This part carries the free side of a robot wrist, opposite its drive, and lets the last motor's two cables (4 and 3.5 mm) through on the axis.

Distances run inward from the forearm's outer face. A ball bearing, 40 × 52 × 7, lies from 0 to 7 mm with its outer ring pressed into the forearm. The wrist's side begins at 11 mm. It has a 40 H7 recess, 2 mm deep, and from there a 24.5 mm bore. Three M3 threads, 5.5 mm deep, lie in the recess on a 32 mm circle. Outside the forearm there are 12 mm of room.

The drive on the other side locates the wrist, so the bearing must not be squeezed endways; allow 0.5 mm. The part goes in from outside, after the wrist is in place. Load is about 100 N across the axis, turning ±120° at 320°/s. Yearly need: 100.

Everything here is round about one axis, so it is turned from 6061-T6 bar and anodised.

The barrel passes through the bearing into the wrist's recess and ends on its floor at 13 mm. Under the bearing it is 39.98 mm, a sliding fit, so the inner ring can move along it. In the recess it is 39.96 mm, which centres the wrist.

A collar of 43 mm stands outside and keeps the ring from leaving. Its face stops 0.5 mm short of the ring, which is the end play asked for. The collar is 2.5 mm thick, so the whole part is 16 mm long.

The bore is 24 mm. The screw circle of 32 mm lies midway between bore and barrel, and the three 3.4 mm holes leave 2.3 mm of wall on both sides. M3 × 20 screws reach 4 mm into the wrist. The bore's outer end is bevelled where the cables enter.

CAD program (FreeCAD, mm):

```python
"""Wrist journal. Hollow, for the flange motor's wires; its collar holds the bearing's inner ring."""

import math

import FreeCAD as App
import Part
from FreeCAD import Vector

UP = Vector(0, 0, 1)
CLEAR = {3: 3.4, 4: 4.5, 5: 5.5, 6: 6.6, 8: 9, 10: 11}  # ISO 273 clearance holes
LEAD_IN = 0.5  # chamfer of seats, spigots and shaft ends
BEARING_PLAY = 0.02
BEARING_FLOAT = 0.5
BEARINGS = {"Shoulder bearing": (100, 116, 8), "Elbow bearing": (60, 78, 10), "Bend bearing": (40, 52, 7), "Roller bearing": (10, 22, 6)}
FOREARM_SIDE = 40
WRIST_HALF = 29
JOURNAL_BORE, JOURNAL_SCREWS = 24, 32


def circle(centre, diameter, count, start=0):
    """The points of a bolt circle."""
    angles = [math.radians(start + 360 * k / count) for k in range(count)]
    return [centre + Vector(math.cos(a), math.sin(a), 0) * (diameter / 2) for a in angles]


def turned(points):
    """Revolves (diameter, z) points about z."""
    corners = [Vector(d / 2, 0, z) for d, z in points]
    profile = Part.Face(Part.makePolygon(corners + corners[:1]))
    return profile.revolve(Vector(0, 0, 0), UP, 360)


(bore, _, width), length = BEARINGS["Bend bearing"], FOREARM_SIDE - WRIST_HALF + 2
journal = turned([
    (JOURNAL_BORE + 1, -3),
    (bore + 3, -3),
    (bore + 3, -BEARING_FLOAT),
    (bore - BEARING_PLAY, -BEARING_FLOAT),
    (bore - BEARING_PLAY, width),
    (bore - 0.04, width + 0.5),
    (bore - 0.04, length - LEAD_IN),
    (bore - 2 * LEAD_IN, length),
    (JOURNAL_BORE, length),
    (JOURNAL_BORE, -2.5),
])

# The screw holes run right through, with 1 mm to spare at each end
holes = [Part.makeCylinder(CLEAR[3] / 2, length + 5, p, UP) for p in circle(Vector(0, 0, -4), JOURNAL_SCREWS, 3, 270)]
journal = journal.cut(holes)

result = journal
Part.show(result)
```
